Each end of a robot's push-pull link turns on an overhung pin. Two are needed per robot, 600 a year.

Positions along the axis start at the link's outer face:
- 0 to 21 mm: link eye, aluminium, bore 20 mm, with a recess 31 mm wide and 3 mm deep at the outer face. The pin must stay fast in it.
- 21 to 28 mm: a separate spacing collar, bore 20.02 mm.
- 28 to 43 and 49 to 64 mm: tapered roller bearings with 20 mm bores, large ends outward. They are fitted from the far end and need adjustable preload there.
- Beyond 64 mm: a space 36 mm wide, closed at 72 mm.

The link loads the pin across its axis with 12.2 kN at peak and 4.9 kN rated, alternating. Bearing grease surrounds the pin.

Bending governs. From the link's mid-plane at 10.5 mm to the middle of the first bearing is 25 mm, so peak load gives 12.2 x 25 = 305 N m. On a 20 mm section (785 mm³) that is 388 MPa, and 155 at rated load. 42CrMo4, hardened and tempered, stands this; plain carbon steel would leave little for fatigue.

The collar lets the pin run without a shoulder where it bends most. A step there would raise the stress. From 3 to 20 mm the pin is 20.06 mm thick and pressed into the link. From there it is 19.99 mm, so the bearing cones slide and can be adjusted.

A 30 mm head, 3 mm thick, sits flush in the recess and stops the press. At the far end an M17 x 1 thread takes a standard lock nut and passes through the bearings. The pin has no groove for a lock washer's tab, so thread locker on the degreased thread must hold the nut once the preload is set. A 15.4 mm undercut gives the threading tool its run-out. All seats and the thread are turned in one chucking, so they share one axis.

The part in CadQuery (millimetres):

```python
"""Link pin. z runs along its axis toward the thread; the link's outer face lies at z = -68."""

import cadquery as cq

SEAT = 0.01
PRESS = 0.03
LINK_LEFT = -68
LINK_RIGHT = -47
PIN_D = 20
PIN_HEAD = 30
PIN_BEARINGS = (-40, -4)
EDGE = 0.4

PIN_THREAD = (17, 1, PIN_BEARINGS[1] - 1, PIN_BEARINGS[1] + 5.5)  # diameter, pitch, from, to

head_r = PIN_HEAD / 2
press_r = PIN_D / 2 + PRESS
seat_r = (PIN_D - SEAT) / 2
relief_r = 15.4 / 2
thread_r = PIN_THREAD[0] / 2

head_top = LINK_LEFT + 3
press_top = LINK_RIGHT - 1
seat_top = PIN_BEARINGS[1] - 3
thread_start, thread_end = PIN_THREAD[2:]

# The edges at the two low shoulders are broken by less than EDGE
press_edge = 0.45 * (press_r - seat_r)
thread_edge = 0.45 * (thread_r - relief_r)

# Half section as (r, z)
profile = [
    (0, LINK_LEFT),
    (head_r - EDGE, LINK_LEFT),
    (head_r, LINK_LEFT + EDGE),
    (head_r, head_top - EDGE),
    (head_r - EDGE, head_top),
    (press_r, head_top),
    (press_r, press_top - press_edge),
    (press_r - press_edge, press_top),
    (seat_r, press_top),
    (seat_r, seat_top - EDGE),
    (seat_r - EDGE, seat_top),
    (relief_r, seat_top),
    (relief_r, thread_start),
    (thread_r - thread_edge, thread_start),
    (thread_r, thread_start + thread_edge),
    (thread_r, thread_end - EDGE),
    (thread_r - EDGE, thread_end),
    (0, thread_end),
]

result = cq.Workplane("XZ").polyline(profile).close().revolve(360, (0, 0, 0), (0, 1, 0))
```
